- Rear wall of a small water tank in a toy's head; closed for good at the factory.
- Datum: the tank's open rim, and heights from its lowest edge.
- Tank: ABS, 33 mm wide and 30.5 high outside, corners cut by 3 mm, walls 1.6 mm.
- A 6 mm fibre wick lies 11.5 mm up, on the middle line. Its rear end is 8 mm inside the rim. A coil spring, 5.6 mm across, pushes it forward from this lid with 0.4 N. Neither may wander sideways, and water must reach the wick.
- Air must replace about 30 ml of water an hour, with no leak in any position. An adhesive membrane, 6 mm across, passes air but no water.
- A rib of the head stands 1.95 mm behind the rim.
- 100,000 a year.

A lid that never opens again is best welded, so it is moulded in the tank's own ABS. A ridge 0.3 mm high runs round it over the middle of the tank's wall. Ultrasonic welding melts it into a continuous seal. A collar 1.5 mm high fits inside the walls and centres the lid.

The plate is 1.6 mm thick, which stays clear of the head's rib even before the ridge has melted.

A tube 11 mm long guides the spring over its 8 mm and the last 3 mm of wick. Its bore starts at 6.6 mm and widens slightly toward the mouth, for draft and easy loading. Slits 2 mm wide above and below let water in to the wick.

The vent is a 1 mm hole, 25.5 mm up. A full tank covers it, so it relies on the membrane, which sticks to the flat outside around it.

CAD program (CadQuery, mm):

```python
"""Tank lid. The tank's rim lies at z = 98, with z running forward into the tank; y is height, and the tank's lowest edge lies at y = 224.5."""

import math
import cadquery as cq


def tan(degrees):
    return math.tan(math.radians(degrees))


THIN = 1.6
TANK_BACK = 98
TANK_HALF = 16.5
TANK_LOW = 224.5
TANK_HIGH = 255
NOZZLE_Z = 236
WICK_D = 6
WICK_END = 106
VENT_Z = 250
WELD_RIDGE = 0.3


def tank(z, inset=0, facing=1):
    """The tank's outline at z, with every side moved inward; facing is the way it extrudes along z."""
    x = TANK_HALF - inset
    y = (TANK_HIGH - TANK_LOW) / 2 - inset
    c = 3 - inset * (2 - math.sqrt(2))
    plane = cq.Plane((0, (TANK_LOW + TANK_HIGH) / 2, z), (1, 0, 0), (0, 0, facing))
    return cq.Workplane(plane).polyline([
        (x - c, -y), (x, c - y), (x, y - c), (x - c, y),
        (c - x, y), (-x, y - c), (-x, c - y), (c - x, -y),
    ]).close()


r = WICK_D / 2 + 0.3
top = WICK_END + 3

plate = tank(TANK_BACK - THIN).extrude(THIN)
lip = tank(TANK_BACK, THIN + 0.1).extrude(1.5, taper=1).cut(tank(TANK_BACK, THIN + 1.2).extrude(1.5))

guide = (
    cq.Workplane("YZ", origin=(0, NOZZLE_Z, 0))
    .polyline([(r, TANK_BACK), (r + 0.15, top), (r + 1.2, top), (r + 1.35, TANK_BACK)])
    .close()
    .revolve(360, (0, 0), (0, 1))
)
# slit, so that water reaches the wick
slit_top = 1 + (top - TANK_BACK) * tan(1)
slit = (
    cq.Workplane("XZ", origin=(0, NOZZLE_Z, 0))
    .polyline([(-1, TANK_BACK), (1, TANK_BACK), (slit_top, top), (-slit_top, top)])
    .close()
    .extrude(8, both=True)
)

# energy director
slope = math.degrees(math.atan2(0.22, WELD_RIDGE))
ridge = (
    tank(TANK_BACK, THIN / 2 - 0.35)
    .extrude(WELD_RIDGE, taper=slope)
    .cut(tank(TANK_BACK + WELD_RIDGE, THIN / 2 + 0.35 - 0.22, -1).extrude(WELD_RIDGE, taper=slope))
)

# vent, behind a membrane that passes air but no water
vent = cq.Workplane("XY", origin=(0, VENT_Z, TANK_BACK)).circle(0.5).extrude(-THIN)

result = plate.union(lip).union(guide.cut(slit)).union(ridge).cut(vent)
```
